A dark panel fills a recess on top of a camera drone's white shell, ahead of its centre. Datum: the aircraft's centre at the shell's seam, x sideways, y rearward, z up, in mm.

- Panel outline, mirrored about x = 0: (10.8, -55.7), (16.4, -25.6), (10, -25.6), (6.2, -31.6). The recess is 0.15 larger all round.
- The recess lies 1.1 below the skin and has a ledge about 2 wide round an open middle.
- The skin is level across the middle, then falls through these (x, z) points: at y = -56, (7, 24.6) and (13.4, 23); at y = -41, (8.5, 29.3) and (15.2, 27); at y = -26, (10.4, 32.3) and (17.3, 29).
- Below the opening the shell is free down to z = 20.
- It is seen from above at arm's length, so the outer face must carry no marks.
- Outdoor use, with knocks in a tumble. 30,000 a year.

The visible face decides how this panel is made. Tinted polycarbonate takes knocks and needs no paint, and at 30,000 a year it is injection moulded.

A gate on the edge would leave a stub in a joint only 0.15 mm wide, and a gate on top would show. So I feed the panel from underneath, through a small peg 1.5 mm across at its tip. The peg stands on the centre line at y = -51.5, about 4 mm behind the front edge. That is inside the ledge, so the panel still lies flat. Its tip ends at z = 22, in the free air of the shell, and the gate's stub can stay on it. The peg widens by 2 degrees a side toward the panel, so that it leaves the mould.

The panel follows the skin's facets. Its underside lies 1.1 mm below the skin, on the ledge, where it is bonded. Its top stands 0.1 mm proud.

The model, in CadQuery:

```python
"""Spine window."""

import math
import cadquery as cq

SHELL_DRAFT = 2
PAST = 2  # each half's bodies run this far past the seam, and are trimmed to it
BODY_ROWS = [(-85, 16.5, 5, 11.6, 8, 6, 8.5, 7), (-70, 20.8, 12, 12.3, 17, 6.5, 18, 12), (-56, 23.5, 17.5, 13.4, 23, 7, 24.6, 16.5), (-41, 27.1, 21.6, 15.2, 27, 8.5, 29.3, 18),
             (-26, 31, 22.4, 17.3, 29, 10.4, 32.3, 18), (-12, 35.3, 22.4, 19.2, 30, 10.7, 33.7, 18), (2, 39, 22.4, 20.6, 30.3, 10.7, 34, 18), (14, 39.2, 22.4, 22.5, 30, 10.7, 34, 18),
             (37, 39.2, 22.4, 29.5, 27.5, 10.7, 34, 18), (55, 39.2, 22.4, 35.6, 24.6, 10.7, 33, 14), (68, 39.2, 19, 35.8, 21.2, 10.7, 29.5, 9.5), (83, 39.2, 12, 35.8, 14.2, 10.7, 21, 7)]
WINDOW = [(10.8, -55.7), (16.4, -25.6), (10, -25.6), (6.2, -31.6)]
WINDOW_T = 1.1
GATE_PEG_Y, GATE_PEG_Z, GATE_PEG_D = -51.5, 22, 1.5  # under the window, clear of the ledge; it carries the gate's stub


def tan(degrees):
    return math.tan(math.radians(degrees))


def both_sides(half):
    """An outline that is symmetric about x = 0, from its right half."""
    return [*half, *[(-p[0], *p[1:]) for p in reversed(half) if p[0]]]


def eased(rows, stations):
    """The rows at other stations, on curves that pass through them and never overshoot; each with its slopes."""
    rates = [[(q - p) / (b[0] - a[0]) for p, q in zip(a, b)] for a, b in zip(rows, rows[1:])]
    slopes = [rates[0], *([2 * p * q / (p + q) if p * q > 0 else 0 for p, q in zip(a, b)] for a, b in zip(rates, rates[1:])), rates[-1]]
    for station in stations:
        k = max(i for i in range(len(rows) - 1) if i == 0 or rows[i][0] <= station)
        step = rows[k + 1][0] - rows[k][0]
        t, ends = (station - rows[k][0]) / step, list(zip(rows[k], rows[k + 1], slopes[k], slopes[k + 1]))
        yield ([a + (b - a) * t * t * (3 - 2 * t) + step * t * (1 - t) * (p * (1 - t) - q * t) for a, b, p, q in ends],
               [(b - a) * 6 * t * (1 - t) / step + p * (1 - t) * (1 - 3 * t) + q * t * (3 * t - 2) for a, b, p, q in ends])


def spaced(first, last, count):
    return [first + (last - first) * k / (count - 1) for k in range(count)]


def spine_section(row, slope, inset):
    y, half, side_h, *ridges, _ = row
    corners = [cq.Vector(half + PAST * tan(SHELL_DRAFT), -PAST), cq.Vector(half - side_h * tan(SHELL_DRAFT), side_h),
               cq.Vector(*ridges[:2]), cq.Vector(*ridges[2:]), cq.Vector(0, ridges[3])]
    drifts = [cq.Vector(slope[1], 0), cq.Vector(slope[1], slope[2]), cq.Vector(*slope[3:5]), cq.Vector(*slope[5:7])]
    outward = [cq.Vector(1, 0), *((b - a).normalized().cross(cq.Vector(0, 0, 1)) for a, b in zip(corners, corners[1:]))]
    moved = [p - (m + n) * (inset * math.hypot(1, d.dot((m + n).normalized())) / (1 + m.dot(n)))
             for p, d, m, n in zip(corners, drifts, outward, outward[1:])]
    outline = both_sides([(moved[0].x, -PAST), *((p.x, p.y) for p in moved[1:])])
    return cq.Wire.makePolygon([cq.Vector(x, y, z) for x, z in outline], close=True)


def fuselage_body(inset):
    rows = eased(BODY_ROWS, spaced(BODY_ROWS[0][0], BODY_ROWS[-1][0], 25))
    return cq.Workplane(obj=cq.Solid.makeLoft([spine_section(r, s, inset) for r, s in rows]))


def spine_height(y):
    return next(eased(BODY_ROWS, [y]))[0][6]


peg_h = spine_height(GATE_PEG_Y) - WINDOW_T / 2 - GATE_PEG_Z
peg = cq.Solid.makeCone(
    GATE_PEG_D / 2,
    GATE_PEG_D / 2 + peg_h * tan(SHELL_DRAFT),
    peg_h,
    pnt=cq.Vector(0, GATE_PEG_Y, GATE_PEG_Z),
)

window = (
    cq.Workplane("XY", origin=(0, 0, 15))
    .polyline(both_sides(WINDOW))
    .close()
    .extrude(25)
    .intersect(fuselage_body(-0.1))
    .cut(fuselage_body(WINDOW_T))
    .union(cq.Workplane(obj=peg))
)

result = window
```
